Two prefill valves on a press brake are opened by pilot oil, which comes from the valve block to a tee through one small rigid line. Seen from the tee's centre, whose socket faces the rear, the tube's seat in the block's union is 282 mm further back and 114 mm higher, facing forward in the same vertical plane. The fittings take 8 mm tube; at the tee it stops 16 mm from the centre and the nut reaches 38 mm. A 30 mm wide pipe clamp holds it at the tee's level, centred 56 mm behind the tee, and another 14 mm pipe comes down 140 mm behind the tee, its centre slanting from 29 mm left of that plane at the union's height to 7 mm left of it at the tee's level. Pressure is 230 bar, the flow is slight, and 200 are built yearly.

The line has to step down 114 mm between two parallel ends, so I give it two 90 degree bends in one plane. What matters is where it drops.

The clamp fills 41 to 71 mm behind the tee, and the other pipe's near side is at 133. Dropping at 105 mm with a 24 mm bend radius starts the bend at 81, so the clamp sits on straight tube with 10 mm to spare. The drop stands 24 mm ahead of the other pipe, and the upper leg passes to the right of that pipe with about 17 mm between them.

The legs are 177, 114 and 89 mm, and the cut length is about 359 mm.

With so little flow, a 5 mm bore is enough, so the wall can be 1.5 mm. At 230 bar it carries 23 x 8 / 3 = 61 N/mm². I use seamless precision tube in S235, zinc plated, which bends cold and suits cutting rings.

CAD program (FreeCAD, mm):

```python
"""Pilot feed."""

import math
import FreeCAD as App
import Part
from FreeCAD import Vector

CYL_Z = 1665
HIGH_PORT = (57, 245)  # y, z of the cylinder's upper port, from its axis and lower face
TANK_Z = 1710
TANK_H = 252
TANK_TOP_T = 8
DECK = TANK_Z + TANK_H + TANK_TOP_T
PREFILL_PORT = 20
PILOT = (8, 1.5, 24)  # outside, wall, bend radius
ELBOW_H = 22
PIPE_SEAT = 16
TEE_Y = 170
MANIFOLD_Y = 560
MANIFOLD_DEEP = 70
MANIFOLD_PAD_T = 20
LEVEL_A = 54
MANIFOLD_Z = DECK + MANIFOLD_PAD_T
FEED_Y = MANIFOLD_Y - MANIFOLD_DEEP - ELBOW_H - PIPE_SEAT
FEED = ((0, LEVEL_A), 275, (TEE_Y, CYL_Z + HIGH_PORT[1] + PREFILL_PORT))  # port (x, z), y of the drop, tee (y, z)


def rounded_path(points, r):
    """Straight lines through points, with an arc at each corner."""
    edges = []
    start = points[0]
    for before, p, after in zip(points, points[1:], points[2:]):
        back, on = (before - p).normalize(), (after - p).normalize()
        half = back.getAngle(on) / 2
        a = p + back * (r / math.tan(half))
        b = p + on * (r / math.tan(half))
        middle = p + (back + on).normalize() * (r / math.sin(half) - r)
        edges += [Part.makeLine(start, a), Part.Arc(a, middle, b).toShape()]
        start = b
    edges.append(Part.makeLine(start, points[-1]))
    return Part.Wire(edges)


def pipe(points, size):
    d, wall, r = size
    path = rounded_path(points, r)
    outside, bore = [
        path.makePipeShell([Part.Wire(Part.makeCircle(radius, points[0], points[1] - points[0]))], True, False)
        for radius in (d / 2, d / 2 - wall)
    ]
    return outside.cut(bore)


def feed_run():
    """From the manifold's front down to a tee, measured from the first end."""
    (x, z), drop_y, (tee_y, tee_z) = FEED
    points = [
        Vector(x, FEED_Y, MANIFOLD_Z + z),
        Vector(x, drop_y, MANIFOLD_Z + z),
        Vector(0, drop_y, tee_z),
        Vector(0, tee_y + PIPE_SEAT, tee_z),
    ]
    return [p - points[0] for p in points]


result = pipe(feed_run(), PILOT)
Part.show(result)
```
